One side of a robot's bending wrist turns ±130° on a hollow stub that is fixed in the fork, and the tool motor's leads pass through it; a reducer carries and centres the other side. From the fork's screw face, with four M4 threads on 64 mm, a 54 mm bore leads 7.5 to 8 mm inward, and the wrist's sealed ball bearing (40 x 52 x 7 mm) begins 10 mm in. The recess round the screw face is 78 mm wide. A nylon liner for a 32 mm hole, with a 37 by 2 mm flange, guards the leads. The bearing sees up to 500 N. Annual quantity: 300.

The other side of the wrist is already centred by its reducer, so this stub must not force a second centre on it. Its bearing seat is 39.985 mm and slides into the ring. Its pilot is 53.8 mm in the 54 mm bore and so floats by 0.1 mm all round. The bearing finds the centre first, and then the screws are tightened.

A 44 mm shoulder ends 0.5 mm short of the bearing and faces only its inner ring, so the stub cannot rub on the outer one. The 76 mm head carries four sunk M4 screws, so nothing stands up where the leads pass. A 32 mm bore, widened to 38 mm at its mouth, takes the liner and leaves 4 mm of wall under the bearing.

The thin wall does not ask for steel: 500 N at the middle of the bearing, 13.5 mm from the screw face, bends it with only about 2 MPa. C45 is chosen for the seat, which grinds well and wears less than aluminium where the ring slides on. Seat, pilot and bore are turned in one chucking, so they run true to each other. The seat is then ground and the piece blackened.

The part in build123d (millimetres):

```python
"""Trunnion. Its bearing end lies on z = 0; the fork's screw face is at z = 17, with the head above it."""

import math
from typing import NamedTuple
from build123d import *

LEAD = 0.5  # lead-in chamfer of turned pieces and seats
G6 = 0.015
FLOAT = 0.2  # comes off a spigot that finds its own centre
PITCHES = {3: 0.5, 4: 0.7, 5: 0.8, 6: 1, 8: 1.25, 10: 1.5, 12: 1.75, 16: 2}  # ISO metric coarse
CLEAR = {3: 3.4, 4: 4.5, 5: 5.5, 6: 6.6, 8: 9, 10: 11, 12: 13.5, 16: 18}  # clearance holes
SINK = {3: 6.5, 4: 8, 5: 10, 6: 11, 8: 15, 10: 18, 12: 20, 16: 28}  # counterbores


class Holes(NamedTuple):
    """Like holes. Each place has its origin in the mouth and its z out of the metal."""

    places: list
    d: float
    depth: float
    kind: str = "drill"  # drill, ream, jig ream (to its floor), sink (flat floor), bore (milled), seat (bored to fit), tap (blind), tap through, slot
    pitch: float = 0  # of a fine thread
    lead: tuple = (LEAD, LEAD)  # of a seat
    run: float = 0  # of a slot, along the place's x


class Turned(NamedTuple):
    """A turned piece: steps (diameter, length) from z = 0 upward."""

    outside: list
    inside: list
    cone: str = ""  # the end, "+Z" or "-Z", that is pushed through a lip seal
    pilots: int = 0  # steps at that end, ahead of the seal's journal


def spot(way, level, u=0, v=0):
    """The plane that looks along way ("+X" to "-Z") at that level; u and v are its other two coordinates."""
    k, origin, normal = "XYZ".index(way[1]), [u, v], [0, 0, 0]
    origin.insert(k, level)
    normal[k] = 1 if way[0] == "+" else -1
    return Plane(origin, x_dir=(1, 0, 0) if k else (0, 1, 0), z_dir=normal)


def spots(way, level, points):
    return [spot(way, level, *point) for point in points]


def polar(r, angle, at=(0, 0)):
    return at[0] + r * math.cos(math.radians(angle)), at[1] + r * math.sin(math.radians(angle))


def circle_of(d, count, start=0, at=(0, 0)):
    return [polar(d / 2, start + 360 * k / count, at) for k in range(count)]


def outline(corners):
    """A face through corners (u, v) or (u, v, radius)."""
    clockwise = sum(a[0] * b[1] - a[1] * b[0] for a, b in zip(corners, corners[1:] + corners[:1])) < 0
    with BuildSketch() as shape:
        Polygon(*[corner[:2] for corner in corners[:: -1 if clockwise else 1]], align=None)
        for u, v, *radius in corners:
            if radius:
                fillet(shape.vertices().sort_by_distance((u, v, 0))[0], radius[0])
    return shape.sketch


def spun(rows, plane=Plane.XY):
    """The solid that rows (r, z) or (r, z, radius) sweep about the plane's z."""
    with BuildPart() as body:
        revolve(Plane.XZ * outline(rows), axis=Axis.Z)
    return body.part.moved(plane.location)


def pitch_of(holes):
    return holes.pitch or PITCHES[holes.d]


def pilot_of(holes):
    """Diameter and depth of the hole that is drilled before a blind thread is tapped, or a hole is reamed."""
    if holes.kind == "ream":
        return holes.d - 0.2, holes.depth + 3
    return holes.d - pitch_of(holes), holes.depth + 3 * pitch_of(holes)


def slot_room(r, run, depth):
    with BuildPart() as room:
        with BuildSketch():
            SlotCenterPoint((run / 2, 0), (0, 0), 2 * r)
        extrude(amount=-depth)
    return room.part


def cut(*patterns):
    """Drills, bores or taps each pattern in the part that is being built. Threads are plain, at the major diameter."""
    for holes in patterns:
        r, depth = holes.d / 2, holes.depth
        rows = [(r + holes.lead[0], 0), (r, -holes.lead[1])] if holes.kind == "seat" else [(r, 0)]
        rows.append((r, -depth))
        if holes.kind in ("tap", "ream"):
            core, depth = pilot_of(holes)
            rows += [(core / 2, -holes.depth), (core / 2, -depth)]
        tool = slot_room(r, holes.run, depth) if holes.kind == "slot" else spun([(0, 0), *rows, (0, -depth)])
        add([tool.moved(place.location) for place in holes.places], mode=Mode.SUBTRACT)


def seal_cone(d):
    """The DIN 3760 cone that leads a shaft of that diameter into its lip seal: across, along."""
    return (1.5, 3) if d <= 40 else (2, 4)


def end_leads(shape, end):
    """The lead-ins outside that end of a turned piece that are more than a chamfer, by their step's number from that end."""
    journal, _ = shape.outside[:: -1 if end == "+Z" else 1][shape.pilots]
    return {shape.pilots: seal_cone(journal)} if shape.cone == end else {}


def contour(steps, inside=False, first={}, last={}):
    """Points (diameter, z) along turned steps, with a lead-in on each edge that stands out."""
    points, z, way = [], 0, -1 if inside else 1
    for k, (d, length) in enumerate(steps):
        before, after = (steps[j][0] if 0 <= j < len(steps) else d - 9 * way for j in (k - 1, k + 1))
        across, along = first.get(k, (LEAD, LEAD))
        points += [(d - 2 * across * way, z), (d, z + along)] if (d - before) * way > 0 else [(d, z)]
        z += length
        across, along = last.get(len(steps) - 1 - k, (LEAD, LEAD))
        points += [(d, z - along), (d - 2 * across * way, z)] if (d - after) * way > 0 else [(d, z)]
    return points


def half_section(shape):
    outside = contour(shape.outside, False, end_leads(shape, "-Z"), end_leads(shape, "+Z"))
    inside = contour(shape.inside, True) or [(0, 0), (0, length_of(shape))]
    return Plane.XZ * outline([(d / 2, z) for d, z in outside + inside[::-1]])


def length_of(shape):
    return sum(length for _, length in shape.outside)


def passing(way, level, points, size, depth):
    """Clearance holes for screws of that size."""
    return Holes(spots(way, level, points), CLEAR[size], depth)


def sunk(way, level, points, size, depth):
    """Counterbores for screws of that size."""
    return Holes(spots(way, level, points), SINK[size], depth, "sink")


TRUNNION_SCREWS = circle_of(64, 4, 45)
TRUNNION = Turned([(40 - G6, 7.5), (44, 2.5), (54 - FLOAT, 7), (76, 7)], [(32, 22), (38, 2)])  # its bearing centres it before it is screwed tight
TRUNNION_GRIP = 19.8
TRUNNION_HOLES = sunk("+Z", length_of(TRUNNION), TRUNNION_SCREWS, 4, length_of(TRUNNION) - TRUNNION_GRIP), passing("+Z", TRUNNION_GRIP, TRUNNION_SCREWS, 4, 3)


def turned(shape, *holes):
    with BuildPart() as piece:
        revolve(half_section(shape), axis=Axis.Z)
        cut(*holes)
    return piece.part


result = turned(TRUNNION, *TRUNNION_HOLES)
```
